A sprocket guides the slack side of a drive chain, turning at 27 rpm. Design the shaft that carries it. Distances run along the shaft from the outer face of the first bearing.

- Two sealed 6004 bearings (20 × 42 × 12 mm) sit at 0 to 12 and 19.5 to 31.5 mm, with a loose spacer between their inner rings. Their housing holds the outer rings.
- In front of the first bearing the housing has a lip with a 37 mm hole.
- A second spacer fills 31.5 to 39 mm.
- The sprocket's hub covers 39 to 69 mm. It has a 20 mm bore, a keyway for a 6 × 6 × 25 mm round-ended key, and two set screws at 46.5 mm, one over the key. The chain runs at 63.5 mm.
- The chain loads the sprocket with up to 0.6 kN, always from the same side.
- The shaft must not creep out of the bearings either way.

The chain overhangs the second bearing's middle by 63.5 − 25.5 = 38 mm. So 0.6 kN bends the shaft with 23 N m, which is 29 MPa in 20 mm. The stress reverses with every turn, but plain C45 has ample reserve, so there is no need for alloy steel or hardening.

It is turned from bar. A head, 26 mm across and 3 mm thick, bears on the first inner ring and turns freely inside the housing's lip. The sprocket, fixed by its set screws, closes the stack from the other side through the spacers, so the shaft cannot creep.

The first 31.5 mm is 20.01 mm in diameter, for a press fit in both bearings. Beyond that it drops to 19.98 mm, so that the second spacer and the sprocket slide on by hand. The keyway is milled 3.5 mm deep, with its middle at 54 mm, which puts the key under the set screw. The shaft ends at 70 mm, just past the hub.

CAD program (build123d, mm):

```python
"""Idler shaft."""

from build123d import *

X, Y, Z = Vector(1, 0, 0), Vector(0, 1, 0), Vector(0, 0, 1)
LEAD_IN = 0.5
SLIP = 0.02
TIGHT = 0.01
IDLER_BEARING = (20, 27, 42, 12)
IDLER_KEY = (6, 6, 25)
KEY_DEPTH = {8: (4, 3.3), 6: (3.5, 2.8)}  # in the shaft, in the hub
IDLER_HEAD, IDLER_SPACER, IDLER_SHAFT_L, IDLER_KEY_Z = (26, 3), 7.5, 70, 54
IDLER_STACK = 2 * IDLER_BEARING[3] + IDLER_SPACER


def seat(at, axis=Z, across=None):
    """A place whose z points along axis and whose x points along across."""
    return Location(Plane(Vector(at), x_dir=across or (Y if abs(axis.X) > 0.5 else X), z_dir=axis))


def cut(tool, places):
    """Takes the tool out of the part that is being built, at each place."""
    add([place * tool for place in places], mode=Mode.SUBTRACT)


def outline(*points):
    """A face through these corners."""
    face = Face(Wire.make_polygon(points))
    return face if face.normal_at().Z > 0 else Face(Wire.make_polygon(points[::-1]))


def turned(*section):
    """A body of revolution about z through (radius, z)."""
    with BuildPart(mode=Mode.PRIVATE) as body:
        with BuildSketch(Plane.XZ):
            add(outline(*section))
        revolve(axis=Axis.Z)
    return body.part


def key_seat(d, key, z, turn=0):
    return Rot(0, 0, turn) * seat((d / 2 - KEY_DEPTH[key[0]][0], 0, z), X, Z)


def parallel_key(b, h, length):
    with BuildPart(mode=Mode.PRIVATE) as key:
        with BuildSketch():
            SlotOverall(length, b)
        extrude(amount=h)
    return key.part


def stepped(*steps, start=0):
    """(radius, z) along steps of (diameter, length), with the outer corners chamfered."""
    points, z = [], start
    for k, (d, length) in enumerate(steps):
        before, after = (steps[k - 1][0] if k else 0), (steps[k + 1][0] if k + 1 < len(steps) else 0)
        r, end = d / 2, z + length
        points += [(r - LEAD_IN, z), (r, z + LEAD_IN)] if d - before > 1 else [(r, z + 1)] if 0 < before - d < 1 else [(r, z)]
        points += [(r, end - LEAD_IN), (r - LEAD_IN, end)] if d - after > 1 else [(r, end - 1)] if 0 < after - d < 1 else [(r, end)]
        z = end
    return points


def shaft(points):
    return turned((0, points[0][1]), *points, (0, points[-1][1]))


IDLER_OUTLINE = stepped(IDLER_HEAD, (IDLER_BEARING[0] + TIGHT, IDLER_STACK), (IDLER_BEARING[0] - SLIP, IDLER_SHAFT_L - IDLER_STACK), start=-IDLER_HEAD[1])

with BuildPart() as axle:
    add(shaft(IDLER_OUTLINE))
    cut(parallel_key(*IDLER_KEY), [key_seat(IDLER_BEARING[0], IDLER_KEY, IDLER_KEY_Z)])

result = axle.part
```
